Please design a cover for the sharp free end of a stainless band, 19 mm wide and 0.7 mm thick, that stands on edge outside a dispenser.

Measure from where the band's bend starts. Before it the band is straight; then it turns 105° at 4 mm radius to its middle, and ends 13 mm after the bend. On the inside of the bend a wall comes within 2.7 mm of the band's middle near the upper edge, and 3.5 mm near the lower. There is 2 mm free above the band and 4 mm below it. The cover goes on from above.

After each cut the new end is straight, and the same cover must hold on that too, by hand and without tools. It must never follow the band back through the dispenser's 3 mm exit. It is used outdoors, in work gloves. We need 50,000 a year.

The cover has to grip thin steel, go on by hand and be kind to fingers, so it is injection moulded in a soft thermoplastic elastomer.

It follows the bend as a channel that opens downward, with 1.5 mm walls and top. The straight end of the channel is open as well, so a fresh, unbent end can enter lengthwise before the cover is pressed down. The far end is closed over the cut edge.

The slot tapers from 3 mm at the mouth to 2.3 mm, which lets the core blade draw out. That alone would be loose on 0.7 mm band. Three tapered ribs in the straight part, on alternate sides, clear the band by 0.15 mm at the mouth and press 0.5 mm into its path at the top. Their grip is to be tested.

Outside, the cover is 6 mm thick at the mouth and 5.2 mm at the top. That fits beside the wall but not through the 3 mm exit.

The part in OpenSCAD (millimetres):

```openscad
// End guard. A soft cap over the band's sharp end, too thick to pass the exit. It goes on a bent end from above, and on a fresh cut endwise.

$fn = 96;
eps = 0.01;

SHUT_OFF = 3;
BAND_W = 19;
BAND_T = 0.7;
END_BEND = 105;
END_LEG = 13;
BEND_R = 4;
GUARD_LEAD = 13;
GUARD_WALL = 1.5;
GUARD_SLOT = 3;
GUARD_SKIRT = 1.5;
GUARD_DRAFT = 1;
GUARD_RIB_R = 1;
GUARD_RIB_PITCH = 4;
GUARD_ENTRY = 0.15;
GUARD_PINCH = 0.5;
GUARD_DEPTH = BAND_W + GUARD_SKIRT;

// A point on the bend round the origin, or further along the tangent there.
function bend_point(radius, angle, leg = 0) =
    [radius * cos(angle) - leg * sin(angle), radius * sin(angle) + leg * cos(angle)];

function arc(centre, radius, start, end) =
    let (n = ceil(abs(end - start) * $fn / 360))
    [for (i = [0:n]) centre + bend_point(radius, start + (end - start) * i / n)];

// The band's free end, about the centre of its bend, 4 mm to the inside of where the bend starts, widened by half to each side.
function end_outline(half) =
    let (outer = BEND_R + half, inner = BEND_R - half)
    concat(
        [[outer, -2 * GUARD_LEAD]],
        arc([0, 0], outer, 0, END_BEND),
        arc(bend_point(BEND_R, END_BEND, END_LEG), half, END_BEND, END_BEND + 180),
        arc([0, 0], inner, END_BEND, 0),
        [[inner, -2 * GUARD_LEAD]]
    );

// The outline raised from bottom to top, narrowing by the draft; half is measured at z = 0.
module drafted_end(half, top, bottom = 0) {
    lower = end_outline(half - bottom * tan(GUARD_DRAFT));
    upper = end_outline(half - top * tan(GUARD_DRAFT));
    n = len(lower);
    polyhedron(
        points = concat(
            [for (p = lower) [p.x, p.y, bottom]],
            [for (p = upper) [p.x, p.y, top]]
        ),
        faces = concat(
            [[for (i = [0:n - 1]) i]],
            [[for (i = [0:n - 1]) 2 * n - 1 - i]],
            [for (i = [0:n - 1]) [i, n + i, n + (i + 1) % n, (i + 1) % n]]
        ),
        convexity = 6
    );
}

module guard_blank() {
    height = GUARD_DEPTH + GUARD_WALL;
    difference() {
        drafted_end(GUARD_SLOT / 2 + GUARD_WALL, height);
        // The mouth leans back by the shut-off angle
        rotate([90, 0, 90])
            linear_extrude(2 * BAND_W, center = true)
                polygon([
                    [-GUARD_LEAD - eps * tan(SHUT_OFF), -eps],
                    [-GUARD_LEAD + (height + eps) * tan(SHUT_OFF), height + eps],
                    [-3 * GUARD_LEAD, height + eps],
                    [-3 * GUARD_LEAD, -eps]
                ]);
    }
}

rib_x = BAND_T / 2 + GUARD_ENTRY + GUARD_RIB_R;

// Three ribs in the straight lead clear the band at the mouth, and swell to pinch it from alternate sides
module ribs() {
    for (k = [0:2])
        translate([BEND_R + pow(-1, k) * rib_x, -(k + 0.5) * GUARD_RIB_PITCH, -2 * eps])
            cylinder(
                h = GUARD_DEPTH + 4 * eps,
                r1 = GUARD_RIB_R,
                r2 = GUARD_RIB_R + GUARD_ENTRY + GUARD_PINCH
            );
}

module slot() {
    difference() {
        drafted_end(GUARD_SLOT / 2, GUARD_DEPTH, -eps);
        ribs();
    }
}

difference() {
    guard_blank();
    slot();
}
```
